Floor of the instrument room in a switchgear cabinet, above the cable bays. Origin: cabinet centre, front plane, shelf top; x right, y back, z up. 600 a year.

- Side sheets, x ±325: one M6 screw each from outside, y 81, z −14.
- Tank studs M8: x ±200, z −15, seats at y 279.
- Front, plane y 20: M6 cover screws at x ±25 and ±300, z −36; fascia tongues 30 × 1.5 at x ±62.5 and ±262.5, z −15 to −13.5.
- Lock sector swings through: x −286 to −134, y 58 to 64. No finger may follow.
- Cover hook, 3 thick, leaves forward at x −208.5. Its top is at z −25, and rises to −22.6 at the front flange as the cover tilts.
- Bracket underneath: M6 from below, x −278.5 and −138.5, y 101 and 143.
- Divider, 2 thick, crosses the rear edge at x 12, below z −5.
- Grommets Ø16: (26, 245), (−2, 180), (−28, 245), (294, 245), (−2, 215), (26, 215). Socket 13 square: (90, 40).
- Earth stud M6 × 12 for the left cover's bond, welded on underneath: (−30, 55).

Side sheets, tank, covers and fascias all join below the top face, so one 2 mm sheet is folded down on all four sides. It is laser cut DC01, powder coated because its front edge shows. The earth stud is welded on before coating and its thread capped against the powder, and the rear flange's outer face is masked 20 mm across round both tank stud holes, so that the cover's bond reaches the tank.

The front flange is 48 mm deep. The cover screws sit at 36, which leaves 12 mm below them. The other flanges need only 27 mm. Screws that arrive from outside or below meet pressed-in M6 nuts; the tank's studs get 9 mm clearance holes.

The slot for the lock sector is 170 × 8 mm: 1 mm free on each face of the sector. Part of the slot stands open beside the sector, but at 8 mm it is too narrow for the 12 mm test finger. The cover hook's slot is 8 mm wide and open at the flange's lower edge, so the hook can swing out forwards. The rear flange is notched 8 mm wide, also open below, for the divider. Slots of 31 × 2 mm take the fascia tongues.

The model, in FreeCAD:

```python
"""Shelf. The floor of the mechanism room; covers and lower fascias close on its front flange."""

import math

import FreeCAD as App
import Part
from FreeCAD import Vector


def shift(point, by, times=1):
    return tuple(p + times * b for p, b in zip(point, by))


def grid(us, vs):
    return [(u, v) for u in us for v in vs]


def both(half, middle=0):
    return (middle - half, middle + half)


CLEAR = {3: 3.4, 4: 4.5, 5: 5.5, 6: 6.6, 8: 9, 10: 11, 12: 13.5}
CLINCH_HOLE = {4: 5.4, 6: 8.7}
BAY = 325
SHEET = 2
SHELF_BOLT = (81, 831)
DIVIDER_X = 13
SHELF_Z, SHELF_STUDS = 845, grid(both(200), [830])
PANEL_D = 20
LOWER_ZS = (830, 1135.5)
COVER_SCREWS = grid(both(137.5), [809])
TONGUE_XS, TONGUE_W = both(100), 30
HOOK_Z = 774
HOOK_T = 3
TANK_YS = (285, 777)
WALL_INSET = 6
STUD_FACE = TANK_YS[0] - WALL_INSET
SHELF_GROMMETS = {"supply": (26, 245), "transformers": (-2, 180), "left screens": (-28, 245), "right screens": (294, 245), "left fibres": (-2, 215), "right fibres": (26, 215)}
GROMMET_HOLE = 16
LOCK_SOCKET = (90, 40)
LOCK_SOCKET_W = 13
EARTHING = (-210, 897)
LEVER_T = 12
LINK_T = 6
INTERLOCK_Y = 76
BLOCKING_PIN = shift(EARTHING, (HOOK_T / 2, -84))
PIN_BRACKET_BOLTS = grid(both(70), (101, 143))

XY = App.Placement()
XZ = App.Placement(Vector(0, 0, 0), App.Rotation(Vector(1, 0, 0), 90))  # normal -y
YZ = App.Placement(Vector(0, 0, 0), App.Rotation(Vector(1, 1, 1), 120))  # normal +x


def drill(spots, d, plane=XY, span=(-1500, 1500)):
    return [Part.makeCylinder(d / 2, span[1] - span[0], Vector(u, v, span[0])).transformed(plane.toMatrix())
            for u, v in spots]


def window(spots, w, h, plane=XY, span=(-1500, 1500)):
    return [Part.makeBox(w, h, span[1] - span[0], Vector(u - w / 2, v - h / 2, span[0])).transformed(plane.toMatrix())
            for u, v in spots]


def fold(start, side, along, t, length):
    """A bend and its flange, outward to side and down, swept by along."""
    def at(out, down):
        return start + side * out + Vector(0, 0, -down)

    c = math.sqrt(0.5)
    profile = Part.Wire([
        Part.Arc(at(0, 0), at(2 * t * c, 2 * t * (1 - c)), at(2 * t, 2 * t)).toShape(),
        Part.makeLine(at(2 * t, 2 * t), at(2 * t, length)),
        Part.makeLine(at(2 * t, length), at(t, length)),
        Part.makeLine(at(t, length), at(t, 2 * t)),
        Part.Arc(at(t, 2 * t), at(t * c, t * (2 - c)), at(0, t)).toShape(),
        Part.makeLine(at(0, t), at(0, 0)),
    ])
    return Part.Face(profile).extrude(along)


def tray(us, vs, t, left, right, low, high):
    """Folded sheet, inside radius t. The web's outer face lies on z = 0; metal and flanges go down.
    us and vs are outside sizes. A flange is its outside length."""
    us = (us[0] + 2 * t, us[1] - 2 * t)
    vs = (vs[0] + 2 * t, vs[1] - 2 * t)
    w, h = us[1] - us[0], vs[1] - vs[0]
    web = Part.makeBox(w, h, t, Vector(us[0], vs[0], -t))
    flanges = [
        fold(Vector(us[0], vs[0], 0), Vector(-1, 0, 0), Vector(0, h, 0), t, left),
        fold(Vector(us[1], vs[0], 0), Vector(1, 0, 0), Vector(0, h, 0), t, right),
        fold(Vector(us[0], vs[0], 0), Vector(0, -1, 0), Vector(w, 0, 0), t, low),
        fold(Vector(us[0], vs[1], 0), Vector(0, 1, 0), Vector(w, 0, 0), t, high),
    ]
    return web.multiFuse(flanges).removeSplitter()


def about(centre, points):
    return [shift(p, centre, -1) for p in points]


front = (-PANEL_D - SHEET, -PANEL_D)
back = (-STUD_FACE, SHEET - STUD_FACE)

part = tray(both(BAY), (PANEL_D, STUD_FACE), SHEET, left=27, right=27, low=48, high=27)

holes = drill(about((0, SHELF_Z), [SHELF_BOLT]), CLINCH_HOLE[6], YZ)
holes += drill(about((0, SHELF_Z), SHELF_STUDS), CLEAR[8], XZ, back)
for middle in both(BAY / 2):
    holes += drill([(middle + x, z - SHELF_Z) for x, z in COVER_SCREWS], CLINCH_HOLE[6], XZ, front)
    holes += window([(middle + x, LOWER_ZS[0] + 1 - SHELF_Z) for x in TONGUE_XS], TONGUE_W + 1, 2, XZ, front)
holes += window([(EARTHING[0], INTERLOCK_Y - LEVER_T - LINK_T / 2)], 170, LINK_T + 2)  # lets the lock sector through, and no finger
holes += window([(BLOCKING_PIN[0], HOOK_Z + 28 - SHELF_Z)], 8, 44, XZ, front)
holes += drill([(BLOCKING_PIN[0] + x, y) for x, y in PIN_BRACKET_BOLTS], CLINCH_HOLE[6])
holes += window([(DIVIDER_X - 1, -18)], 8, 28, XZ, back)
holes += drill(SHELF_GROMMETS.values(), GROMMET_HOLE)
holes += window([LOCK_SOCKET], LOCK_SOCKET_W, LOCK_SOCKET_W)

result = part.cut(holes).removeSplitter()
Part.show(result)
```
